This is the roof of a racing quadcopter: the battery rides on it, and an action camera floats above its front. The origin is the centre between the motors, nose to -y.

It is screwed down with M3 onto 5 mm posts at (±24, ±41.5) and (±24, -106). An upright camera plate pushes tabs 8 x 1.5 mm up into it at (±9.3, -106). Its shoulders stand 0.1 mm taller than the posts, so the nose screws pinch it. Four rubber damping balls button in at (±18.5, -59) and (±18.5, -99); they are made for 6.5 mm holes in 1.5 mm plate.

The battery, on 20 mm straps, presses behind y -40 with 15 N in a full-throttle climb and 22 N in a 10 g landing; the camera presses through the balls with 5.4 N and 7.8 N. Camera leads must pass down between the two. Propeller tips sweep past at x ±32.6 at about this height, so leave them 4 mm, straps included. The deck below should stay open behind y 50. Quantity is 3,000 a year, and mass matters.

The damping balls fix the thickness at 1.5 mm, and low mass with stiffness points to carbon-epoxy sheet, routed. A width of 56 mm leaves 4.6 mm to the propeller tips. The plate runs from y -111 to 46.5, just past the rear posts.

Strap slots 20.5 mm long lie at x ±21.5, so the straps stay inside the edge. Three pairs let the pilot shift the battery for balance, and a fourth pair sits beside the camera.

Three chevron windows lighten the battery area. About 23 mm of width remains at the narrowest. With the landing's 22 N spread over the 83 mm between posts, the stress is (22 × 83 / 8) / (23 × 1.5² / 6) = 26 MPa. Crossed ribs do the same job under the camera.

Two 8.5 mm square holes at y -46 pass the leads. The ball holes have a 0.3 mm lead-in on top, so the rubber isn't cut as it is pulled through. The tab slots are 1.6 mm wide.

CAD program (CadQuery, mm):

```python
"""Top plate."""

import cadquery as cq

PLATE_T = 1.5
SCREW_HOLE = 3.2  # M3 clearance
LEAD_IN = 0.3  # at the upper mouths of screw and damper holes
BODY_W, CORNER_R = 56, 4.5
POST_X, POST_Y, NOSE_POST_Y = 24, 41.5, -106
STRAP_X, STRAP_W = 21.5, 3
RECESS, RECESS_X, RECESS_RAMP, RECESS_R = 3.5, 12, 6.5, 6  # the hollow between a plate's rear ears
CROSS_SLOPE = 0.65  # crossed ribs: across per along
CROSS_END_APEX, CROSS_SIDE_APEX, CROSS_R = 3.5, 1.5, 1.5
TOP_NOSE, TOP_TAIL = -111, 46.5
CHEVRON = [(0, -18, 2.5), (14, 3, 6), (14, 13.7, 2), (0, 2, 3)]
CHEVRON_PITCH = 25
TOP_STRAP_PITCH, TOP_STRAP_L = 26.5, 20.5
LEAD_HOLE_X, LEAD_HOLE_Y, LEAD_HOLE, LEAD_HOLE_R = 10.2, -46.2, 8.5, 1
TOP_CROSS_Y, TOP_CROSS = -75, (26, 42, 1.5)
TAB_X = 9.3
TAB_SLOT_W, TAB_SLOT_L = PLATE_T + 0.1, 9.2  # cut to the measured sheet: until it is pinched, a tab has 0.1 of play fore and aft and 0.15 sideways
DECK_Y = -79
DAMPER_PITCH_X, DAMPER_PITCH_Y = 37, 40
DAMPER_HOLE = 6.5
QUARTERS = [(1, -1), (-1, -1), (-1, 1), (1, 1)]
ROOT_POSTS = [(sx * POST_X, sy * POST_Y) for sx, sy in QUARTERS]
NOSE_POSTS = [(s * POST_X, NOSE_POST_Y) for s in (1, -1)]
POSTS = ROOT_POSTS + NOSE_POSTS
DECK_EARS = [(sx * DAMPER_PITCH_X / 2, sy * DAMPER_PITCH_Y / 2) for sx, sy in QUARTERS]
DAMPERS = [(x, y + DECK_Y) for x, y in DECK_EARS]
TAB_SLOTS = [(s * TAB_X, NOSE_POST_Y) for s in (1, -1)]


def about_y(half):
    """Corners of a figure that is symmetric about the y axis."""
    return half + [(-x, y, r) for x, y, r in reversed(half) if x]


def about_x(half):
    """Corners of a figure that is symmetric about the x axis."""
    return half + [(x, -y, r) for x, y, r in reversed(half) if y]


def rounded(corners):
    """A polygon with a radius of its own at each corner, as thick as the plate."""
    points = [(x, y) for x, y, _ in corners]
    figure = cq.Sketch().polygon(points + points[:1])
    for x, y, radius in corners:
        if radius:
            figure = figure.reset().vertices(cq.selectors.NearestToPointSelector((x, y, 0))).fillet(radius)
    return cq.Workplane("XY").placeSketch(figure.reset()).extrude(PLATE_T)


def crossed_ribs(width, length, radius):
    """Four triangular windows that leave a cross of ribs."""
    end = about_y([(0, CROSS_END_APEX, CROSS_R), ((length / 2 - CROSS_END_APEX) * CROSS_SLOPE, length / 2, CROSS_R)])
    side = about_x([(width / 2, (width / 2 - CROSS_SIDE_APEX) / CROSS_SLOPE, radius), (CROSS_SIDE_APEX, 0, radius)])
    windows = rounded(end).union(rounded(side))
    return windows.union(windows.rotate((0, 0, 0), (0, 0, 1), 180))


def recess_corners(end):
    """From a plate's rear ear in to the hollow between the ears."""
    return [(RECESS_X + RECESS_RAMP, end, RECESS_R), (RECESS_X, end - RECESS, RECESS_R)]


plate = rounded(about_y([(BODY_W / 2, TOP_NOSE, CORNER_R), (BODY_W / 2, TOP_TAIL, CORNER_R), *recess_corners(TOP_TAIL)]))

# windows
chevron = rounded(about_y(CHEVRON))
for y in (-CHEVRON_PITCH, 0, CHEVRON_PITCH):
    plate = plate.cut(chevron.translate((0, y, 0)))
plate = plate.cut(crossed_ribs(*TOP_CROSS).translate((0, TOP_CROSS_Y, 0)))
lead_holes = (
    cq.Workplane("XY")
    .pushPoints([(LEAD_HOLE_X, LEAD_HOLE_Y), (-LEAD_HOLE_X, LEAD_HOLE_Y)])
    .rect(LEAD_HOLE, LEAD_HOLE)
    .extrude(PLATE_T)
    .edges("|Z")
    .fillet(LEAD_HOLE_R)
)
plate = plate.cut(lead_holes)

# slots for straps and the camera plate
plate = (
    plate.rarray(2 * STRAP_X, TOP_STRAP_PITCH, 2, 3)
    .slot2D(TOP_STRAP_L, STRAP_W, 90)
    .cutBlind(PLATE_T)
    .pushPoints([(STRAP_X, DECK_Y), (-STRAP_X, DECK_Y)])
    .slot2D(TOP_STRAP_L, STRAP_W, 90)
    .cutBlind(PLATE_T)
    .pushPoints(TAB_SLOTS)
    .slot2D(TAB_SLOT_L, TAB_SLOT_W)
    .cutBlind(PLATE_T)
)

plate = (
    plate.copyWorkplane(cq.Workplane("XY", origin=(0, 0, PLATE_T)))
    .pushPoints(POSTS)
    .cskHole(SCREW_HOLE, SCREW_HOLE + 2 * LEAD_IN, 90)
    .pushPoints(DAMPERS)
    .cskHole(DAMPER_HOLE, DAMPER_HOLE + 2 * LEAD_IN, 90)
)

result = plate
```
